Design the driven carriage body of a linear module, 2,000 a year. Datum: y from its middle, x across, z up from the module's base (mm).

- It runs in a trough 39 wide with its floor at z 6, on 3 mm balls at x ±19, z 9.4 and 13.6, which press on it at 45° from the ridge between the rows. They return at x ±13.5.
- End caps sit at y ±20, held by M2.5 screws at x ±11.5, z 18.5 that reach 7.7 in. Round each screw a boss on the cap, 4.5 across, reaches 1.2 in.
- The ball nut, 14 across, lies at z 16 from y -11.5 to 14.5. An M16 x 1 ring nut, 8 long, clamps it from the -y side with a plain nose, 14.6 across and 3.5 of that length. Its grease hole is on top at y 7.5, its locking dimple at y -6.5. The screw is 8 thick.
- A plate sits on top at z 26, with grease outlets at y 7.5, x 0 and ±11.5.

Loads: 1,185 N down, 320 N thrust, 1,038 N at a stop.

Hard raceways and threaded holes in one body point to 16MnCr5: milled, case hardened, then ground. At 64 N a ball (1,185/26/0.707) the load is modest.

The body is 40 long and 37 wide, 1 mm clear of each trough wall and 0.7 above the floor. Raceways have a radius of 1.56 and open out at the ends, so that balls enter without a knock. Return holes are 3.3.

The nut's 14 mm bore stops at a shoulder at y 14.5; beyond it an 11 mm bore passes the screw. The ring nut's thread leaves only 1.3 mm of wall below it. That would harden right through, so thread and wall are masked from the case. So are the M2.5 and M3 threads, which would turn brittle, and the return holes, which leave a web of only 0.9 mm between them.

A 2 mm drop on each side cuts into both return holes and greases them. A 1 mm hole meters the nut's share, and an M3 set screw reaches its dimple. Four M3 threads and two 3 mm dowels take the plate.

The model, in build123d:

```python
"""Nut carriage."""

import math
from build123d import *

M3 = 3
M3_CORE = 2.5
M25, M25_CORE = 2.5, 2.05
DRILL_POINT = 118
LEAD_IN = 0.3
EDGE = 0.4
DOWEL_L = 8
DOWEL_PILOT = 2.9
DOWEL_PRESS = 2.98
DOWEL_IN = DOWEL_L / 2
AXIS_Z = 16  # the screw's height
BALL_D = 3
ROW_X, ROW_Z, ROW_PITCH, RETURN_X = 19, 11.5, 4.2, 13.5
ROWS = [ROW_Z - ROW_PITCH / 2, ROW_Z + ROW_PITCH / 2]
RACE_R, CONTACT = 0.52 * BALL_D, 45
RACE_SHIFT = (RACE_R - BALL_D / 2) * math.sin(math.radians(CONTACT))
CARRIAGE_RUN_IN = [(LEAD_IN, 0), (0.012, 0.8), (0, 4)]
RETURN_D, RETURN_LEAD = 3.3, 0.2
RETURNS = [(side * RETURN_X, z) for side in (1, -1) for z in ROWS]
BODY_L, BODY_W, BODY_LOW, BODY_TOP, BODY_BEVEL = 40, 37, 6.7, 26, 0.7
BODY_BORE = 11
CAP_SCREWS = [(side * 11.5, 18.5) for side in (1, -1)]
CAP_THREAD = 8.5
CAP_DRILL = 10
PLATE_SCREW_X, PLATE_SCREW_Y, PLATE_THREAD, PLATE_DRILL = 15.5, 14, 5.5, 7
PLATE_SCREWS = [(i * PLATE_SCREW_X, j * PLATE_SCREW_Y) for j in (1, -1) for i in (1, -1)]
PLATE_DOWELS = [(side * PLATE_SCREW_X, 0) for side in (1, -1)]
GREASE_Y = 7.5
DROP_D, DROP_X, DROP_END, METER_D = 2, 11.5, 8.9, 1
SIDE_DROPS = [(side * DROP_X, GREASE_Y) for side in (1, -1)]
BOSS_SEAT_D = 4.6
BOSS_SEAT = 1.5
NUT_D = 14
NUT_TO = 14.5
KEY_Y = -6.5
RING_D = 16
RING_PITCH = 1
RING_CORE = RING_D - RING_PITCH
RING_THREAD, RING_DRILL = 8, 9.5  # to the tap's tip; the ring's last full thread lies 3.7 pitches short of it
LOW = (Align.CENTER, Align.CENTER, Align.MIN)
DOWN = (0, 0, -1)
FORE = (0, 1, 0)
AFT = (0, -1, 0)


def at_y(y, spots):
    return [(x, y, z) for x, z in spots]


def at_z(z, spots):
    return [(x, y, z) for x, y in spots]


def mirrored(half):
    """The whole outline from the corners of its right half."""
    return [*half, *((-x, z) for x, z in reversed(half))]


def point_length(d):
    return d / 2 / math.tan(math.radians(DRILL_POINT / 2))


def holes(mouths, way, *steps, lead=0.0, point=False):
    """Stepped holes from each mouth along way; steps are (diameter, depth), the widest first."""
    with Locations(*[Plane(origin=mouth, z_dir=way) for mouth in mouths]):
        for d, depth in steps:
            Cylinder(d / 2, depth, align=LOW, mode=Mode.SUBTRACT)
        if lead:
            Cone(steps[0][0] / 2 + lead, steps[0][0] / 2, lead, align=LOW, mode=Mode.SUBTRACT)
        if point:
            with Locations((0, 0, depth)):
                Cone(d / 2, 0, point_length(d), align=LOW, mode=Mode.SUBTRACT)


def race_centres(outward):
    """x and z of the four arcs; outward is 1 in the frame and -1 in a carriage."""
    shift = outward * RACE_SHIFT
    return [(side * (ROW_X - shift), ROW_Z + row * (ROW_PITCH / 2 + shift)) for side in (1, -1) for row in (-1, 1)]


def race_profile(length, run_in):
    """Radius and y along a raceway, from end to end."""
    half = [(RACE_R + wider, length / 2 - inward) for wider, inward in run_in]
    return [*((r, -y) for r, y in half), *reversed(half)]


def cut_raceways(outward, length, run_in):
    with BuildPart(mode=Mode.PRIVATE) as groove:
        with BuildSketch():
            Polygon((0, -length / 2), *race_profile(length, run_in), (0, length / 2), align=None)
        revolve(axis=Axis.Y)
    with Locations(*at_y(0, race_centres(outward))):
        add(groove.part, mode=Mode.SUBTRACT)


with_nut = True

side, end = BODY_W / 2, BODY_L / 2
with BuildPart() as body:
    with BuildSketch(Plane.XZ):
        Polygon(*mirrored([(side - BODY_BEVEL, BODY_LOW), (side, BODY_LOW + BODY_BEVEL), (side, BODY_TOP - EDGE), (side - EDGE, BODY_TOP)]), align=None)
        with Locations((0, AXIS_Z)):
            Circle(BODY_BORE / 2, mode=Mode.SUBTRACT)
    extrude(amount=end, both=True)
    cut_raceways(-1, BODY_L, CARRIAGE_RUN_IN)
    for y, way in ((end, AFT), (-end, FORE)):
        holes(at_y(y, RETURNS), way, (RETURN_D, end), lead=RETURN_LEAD)
        holes(at_y(y, CAP_SCREWS), way, (BOSS_SEAT_D, BOSS_SEAT), (M25, CAP_THREAD), (M25_CORE, CAP_DRILL), point=True)
    holes(at_z(BODY_TOP, PLATE_SCREWS), DOWN, (M3, PLATE_THREAD), (M3_CORE, PLATE_DRILL), point=True)
    holes(at_z(BODY_TOP, PLATE_DOWELS), DOWN, (DOWEL_PRESS, DOWEL_IN), (DOWEL_PILOT, DOWEL_IN + 1), lead=LEAD_IN, point=True)
    holes(at_z(BODY_TOP, SIDE_DROPS), DOWN, (DROP_D, BODY_TOP - DROP_END), point=True)
    if with_nut:
        holes([(0, -end, AXIS_Z)], FORE, (RING_D, RING_THREAD), (NUT_D, end + NUT_TO))
        holes([(0, -end, AXIS_Z)], FORE, (RING_CORE, RING_DRILL), point=True)  # the drill's cone leads the nut into its seat
        holes([(0, GREASE_Y, BODY_TOP)], DOWN, (METER_D, BODY_TOP - AXIS_Z))
        holes([(0, KEY_Y, BODY_TOP)], DOWN, (M3, BODY_TOP - AXIS_Z))

result = body.part
```
